- Core of a slip clutch: joins a gear wheel to a shaft, and lets it slip at 0.18 Nm when the drive jams or meets a stop.
- Shaft: ground press seat of 3.825 mm, 4.1 mm long, ending at a shoulder formed by pinion teeth. The space from that shoulder to a fixed plate is 5.2 mm.
- Steel wheel: bore 6.03 mm, web 1.5 mm thick, free to turn on the hub.
- Disc spring: 12.5 x 6.2 x 0.5 mm, 0.7 mm high when loaded; it presses on the wheel.
- Round nut: M6 x 0.5, 2 mm thick, on the shoulder's side, for setting the torque.
- Slips briefly at each end of travel, greased.
- One per product, 400 a year.

Phosphor bronze is chosen because the steel wheel slides on this part, on its flange and its barrel. Everything is round, so it is turned from bar in one chucking, with a reamed 3.8 mm bore that gives 0.025 mm of press on the seat.

The lengths add up: flange 0.7, wheel 1.5, spring 0.7 and nut 2 make 4.9 mm. Pressed home against the teeth, the hub clears the plate by 0.3 mm.

The flange is 14 mm across. That gives the wheel a wide friction face, at a mean radius of about 5 mm, so the torque does not hang on a narrow edge.

The barrel is 6 mm, leaving a 1.1 mm wall, or about 0.8 mm under the thread. Its fine thread is 2.5 mm long and ends 0.2 mm short of the wheel, which therefore runs on a smooth surface.

CAD program (build123d, mm):

```python
"""Clutch hub."""

from build123d import *

UP = (Align.CENTER, Align.CENTER, Align.MIN)
SEAT_D = 3.8
CLUTCH_D = 6
CLUTCH_FLANGE_D = 14
CLUTCH_FLANGE_T = 0.7
CLUTCH_WEB = 1.5
CLUTCH_NUT_T = 2
DISC_FITTED = 0.7
CLUTCH_L = CLUTCH_FLANGE_T + CLUTCH_WEB + DISC_FITTED + CLUTCH_NUT_T

with BuildPart() as hub:
    Cylinder(CLUTCH_FLANGE_D / 2, CLUTCH_FLANGE_T, align=UP)
    Cylinder(CLUTCH_D / 2, CLUTCH_L, align=UP)
    Hole(SEAT_D / 2)

result = hub.part
```
